In a petrol-driven aircraft one cross wall must keep fuel and vapour, behind it, from batteries and open circuit boards ahead. Six are needed a year. The body's inside is a circle of 178.5 mm radius with a hump on its back that rises 224 mm above the axis at the wall's front face and 227 mm at its rear face. Ahead, a 4 mm floor lies 102 mm below the axis, with 30 mm tongues 70 mm to each side, and a 4 mm upright keel has a 30 mm tongue centred 135 mm below. Behind, a 4 mm deck 162 mm above has one 30 mm tongue in the middle. Seven leads pass 178 mm above the axis in a rubber seal made for a 76 x 16 mm slot. A full tank of 270 N may lean on the wall through a soft pad 130 mm square, centred 20 mm below the axis.

Tightness decides this piece, so it has no lightening holes at all. The only openings are the slots for the tongues, which are filled with glue, and the 76 by 16 mm slot that the seal closes.

Plywood of 4 mm is strong enough. The pad spreads the tank's 270 N to only 0.016 MPa, but the wall must also carry it in bending. A strip as wide as the pad, held only by floor and deck 264 mm apart, sees 11.5 N m; on 130 x 4² / 6 = 347 mm³ that is 33 MPa. Birch plywood breaks at about 65 MPa along its face grain and far sooner across it, so that grain must run upright. Such a strip would bow by about 7 mm; the wall beside it and the bond to the body all round make that less.

The outline follows the body's inside, hump included, with 0.2 mm left for glue at the front face. The hump climbs toward the tail, so over its crown the gap widens to 3 mm at the rear face. It must be filled there with thickened epoxy, or vapour can leak past.

The sheet is laser-cut, which gives close slots without tooling, and then needs varnish so that vapour and spilt petrol don't soak into the wood. Tongue slots are 0.2 mm larger than the tongues each way. Between the deck's slot and the leads' slot almost 6 mm of wood remains.

CAD program (OpenSCAD, mm):

```openscad
// Tank frame.

$fn = 180;

SHELL = 1.5;
GLUE = 0.2;
POD_R = 180;
PYLON_W = 85;
BLEND = 90;
NOSE_R = 168;
NOSE_SEAM = -300;
TAIL_SEAM = -1548;
PYLON_END = -1845;
CROWN_Z = 557;
BODY = [  // x, radius of the pod, top, half width of the pylon
    [NOSE_SEAM, NOSE_R, NOSE_R, 60], [-350, 172, 172, 60], [-450, 177.5, 177.5, 60], [-580, POD_R, POD_R, 60], [-730, POD_R, POD_R, 60],
    [-800, POD_R, 186, 60], [-875, POD_R, 211, 60], [-940, POD_R, 260, 62], [-990, POD_R, 343, 67], [-1035, POD_R, 428, 73],
    [-1075, POD_R, 485, 78], [-1120, POD_R, 523, 82], [-1200, POD_R, 550, PYLON_W], [-1270, POD_R, CROWN_Z, PYLON_W],
    [TAIL_SEAM, POD_R, CROWN_Z, PYLON_W], [-1580, POD_R, CROWN_Z, PYLON_W], [-1660, 173, CROWN_Z, PYLON_W], [-1735, 140, 549, 75],
    [-1790, 110, 528, 59], [-1820, 90, 508, 48], [PYLON_END, 80, 497, 38]
];
PLY = 4;
TANK_FRAME_X = -903;
BAY_Z = -102;
DECK_Z = 162;
TENON = 30;
BAY_TENON_Y = 70;
KEEL_TENON_Z = -135;
TANK_FRAME_WINDOW = [178, 76, 16];  // height of the centre, length, width
eps = 1;

function rate(i) = (BODY[i + 1] - BODY[i]) / (BODY[i + 1][0] - BODY[i][0]);

function slope(i) =
    i == 0 ? rate(0) :
    i == len(BODY) - 1 ? rate(i - 1) :
    let (a = rate(i - 1), b = rate(i))
    [for (j = [0 : 3]) a[j] * b[j] > 0 ? 2 * a[j] * b[j] / (a[j] + b[j]) : 0];

// The row at x, on smooth curves through the rows of BODY that never overshoot them
function between(x) =
    let (
        k = len([for (i = [1 : len(BODY) - 2]) if (x < BODY[i][0]) i]),
        h = BODY[k + 1][0] - BODY[k][0],
        t = (x - BODY[k][0]) / h
    )
    (1 + 2 * t) * pow(1 - t, 2) * BODY[k] + t * pow(1 - t, 2) * h * slope(k)
    + t * t * (3 - 2 * t) * BODY[k + 1] + t * t * (t - 1) * h * slope(k + 1);

function arc(centre, r, from, to) =
    let (n = ceil(abs(to - from) * $fn / 360))
    [for (i = [0 : n]) let (a = from + (to - from) * i / n) centre + r * [cos(a), sin(a)]];

// The left half of the body's section at x, from keel to crown: pod, blend, flat side and round top
function body_line(x, inset = 0) =
    let (
        size = between(x),
        slopes = between(x + 0.5) - between(x - 0.5),
        r = size[1] - inset * norm([1, slopes[1]]),
        top = size[2] - inset * norm([1, slopes[2]]),
        w = size[3] - inset * norm([1, slopes[3]]),
        blend = BLEND + inset,
        crown = top - w,
        side_z = sqrt(pow(r + blend, 2) - pow(w + blend, 2)),
        z = side_z > crown ? (side_z * side_z + crown * crown) / (2 * crown) : side_z,
        centre = [sqrt(pow(r + blend, 2) - z * z), z],
        hub = [0, min(z, crown)],
        pod_angle = atan2(centre[1], centre[0]),
        top_angle = atan2(centre[1] - hub[1], centre[0])
    )
    concat(
        arc([0, 0], r, -90, pod_angle),
        arc(centre, blend, 180 + pod_angle, 180 + top_angle),
        arc([0, crown], w, top_angle, 90)
    );

// A frame that fits inside the shells, seen from ahead: its forward face is the smaller
module frame_outline(x, thickness) {
    line = body_line(x + thickness / 2, SHELL + GLUE);
    polygon(line);
    mirror([1, 0]) polygon(line);
}

module bay_mortises() {
    for (y = [BAY_TENON_Y, -BAY_TENON_Y])
        translate([y, BAY_Z]) square([TENON + GLUE, PLY + GLUE], center = true);
    translate([0, KEEL_TENON_Z]) square([PLY + GLUE, TENON + GLUE], center = true);
}

module slot(length, width) {
    hull()
        for (side = [-1, 1])
            translate([side * (length - width) / 2, 0]) circle(d = width);
}

// A tight wall: all petrol is behind it, and the batteries and open boards are ahead
difference() {
    linear_extrude(PLY, center = true) frame_outline(TANK_FRAME_X, PLY);
    linear_extrude(PLY + 2 * eps, center = true) {
        bay_mortises();
        translate([0, DECK_Z]) square([TENON + GLUE, PLY + GLUE], center = true);
        translate([0, TANK_FRAME_WINDOW[0]]) slot(TANK_FRAME_WINDOW[1], TANK_FRAME_WINDOW[2]);
    }
}
```
